A hardened 2 mm pin stands upright in a servo's aluminium deck, and two gears spin on it. This part holds the pin's foot.

- Datum: the deck's upper face at the pin, z up.
- The deck has a 3.00 mm hole right through, 2.2 deep. A motor sits against the underside, so nothing may stand out below.
- The lower gear is hardened steel. Its flat underside runs at z 0.35, at up to 6,200 rpm, and may come down on this part.
- The pin must not turn or lean. In a stall it pushes sideways here with up to 340 N.
- Greased, inside a sealed case.
- 5,000 a year.

A steel gear running on bare aluminium would wear it, so the seat also serves as the gear's thrust face. Phosphor bronze suits both jobs and turns well from bar.

A flange 3.8 across and 0.3 high lies on the deck and leaves the gear 0.05 of play. Below it the body is 2.15 long, just short of the deck's underside. The pin ends flush with the body's foot and has a 0.2 chamfer there, so the bore grips it over 1.95, where 340 N makes about 87 MPa on average.

Both fits are presses. The outside is 3.01 in a hole of 3.00, and may be up to 0.01 larger but never smaller. The bore is 1.99 for the 2 mm pin. A 0.3 chamfer at the top leads the pin in, and a 0.2 chamfer at the foot leads the seat into the deck.

The model, in FreeCAD:

```python
"""Pin seat."""

import FreeCAD as App
import Part
from FreeCAD import Vector

LEAD_IN = 0.3  # chamfer at mouths and seats
PRESS = 0.01  # interference of the pin in the seat, and of the seat in the deck
FINE_LEAD_IN = 0.2  # where a wall is too thin for the full chamfer
PIN_D = 2
PIN_SEAT_BORE = PIN_D - PRESS
BUSH_SEAT_D, BUSH_L, FLANGE_D, FLANGE_H = 3, 2.15, 3.8, 0.3


def rims(part, z, radius):
    """The circular edges of that radius at that height."""
    return [e for e in part.Edges if isinstance(e.Curve, Part.Circle) and abs(e.Curve.Center.z - z) < 1e-4 and abs(e.Curve.Radius - radius) < 1e-4]


bore = PIN_SEAT_BORE
seat_r = (BUSH_SEAT_D + PRESS) / 2

flange = Part.makeCylinder(FLANGE_D / 2, FLANGE_H)
body = Part.makeCylinder(seat_r, BUSH_L, Vector(0, 0, -BUSH_L))
bush = flange.fuse(body).removeSplitter()
bush = bush.makeChamfer(FINE_LEAD_IN, rims(bush, -BUSH_L, seat_r))
bush = bush.cut(Part.makeCylinder(bore / 2, BUSH_L + FLANGE_H + 2, Vector(0, 0, -BUSH_L - 1)))
bush = bush.makeChamfer(LEAD_IN, rims(bush, FLANGE_H, bore / 2))

result = bush
Part.show(result)
```
